The bezel of our 100 mm vacuum gauge comes off every two years. Two radial M2 × 4 screws hold it to a drawn steel case, 0.6 mm thick. Design the part that gives each screw its thread.

Measured from the case's axis, the wall's outer face is at 49 mm, the bezel's inner face at 49.45 mm and the underside of the screw's head at 50 mm. The wall has a 3.15 mm hole for each part. Inside, the dial and its ring leave a space 4.8 mm wide, down to 45.9 mm from the axis. The part goes into the empty, powder-coated case.

Allow 0.1 N·m on the screw, which pulls outward with about 100 / (0.2 × 2) = 250 N. The part must neither turn nor drop out when the screw is removed. The air is at -20 to 50 °C. We need 60,000 a year.

A 0.6 mm wall holds only one and a half turns of M2 thread. Welding a nut on would burn the powder coat, so I rivet in a bush. It is cold-headed in ductile brass C260, then drilled and tapped.

The 4 mm head lies inside the case, where the screw pulls it against the wall. It is 2.1 mm deep and ends 46.3 mm from the axis, clear of the dial and ring. With the part inside the wall, that gives 2.4 mm of thread, or six turns.

The 3.2 mm shank is knurled and bites into the 3.15 mm hole. At 0.1 N·m it must hold 100 / 1.6 = 63 N at its surface, which needs a test.

The outer end is counterbored to 2.2 mm. This leaves a thin wall to flare, without thread. The flare follows the case's curve and stands 0.2 mm proud, so the centred bezel passes with 0.25 mm to spare.

The part in CadQuery (millimetres):

```python
"""Rivet bush. A thread for a bezel screw: its knurl bites in the thin wall, and its counterbored end is flared to the wall's curve.

Drawn as riveted, with the knurl plain. z = 0 is the face of the head that meets the wall, and z points into the case,
whose axis runs along x at z = BUSH_SEAT.
"""

from math import sqrt
import cadquery as cq

CASE_D = 98
CASE_T = 0.6
BEZEL_SCREW = 2
BUSH_D = 4
BUSH_L = 2.1
BUSH_SHANK = 3.2
BUSH_FLARE_H = 0.2
BUSH_MOUTH = 2.2
BUSH_SEAT = sqrt((CASE_D / 2 - CASE_T)**2 - (BUSH_D / 2)**2)


def round_step(d, z0, z1):
    """A length of one diameter along z."""
    return cq.Workplane("XY", origin=(0, 0, z0)).circle(d / 2).extrude(z1 - z0)


def case_round(r):
    """A round of the case, across the bush."""
    return (
        cq.Workplane("YZ", origin=(0, 0, BUSH_SEAT))
        .circle(r)
        .extrude(BUSH_D, both=True)
    )


outside = CASE_D / 2 + BUSH_FLARE_H
bush = (
    round_step(BUSH_D, 0, -BUSH_L)
    .cut(case_round(CASE_D / 2))
    .union(round_step(BUSH_SHANK, 0, -BUSH_L))
    .intersect(case_round(outside))
    .union(round_step(BUSH_D, 0, BUSH_L))
    .cut(round_step(BEZEL_SCREW, -BUSH_L, BUSH_L))
    .cut(round_step(BUSH_MOUTH, -CASE_T / 2, -BUSH_L))
)

result = bush
```
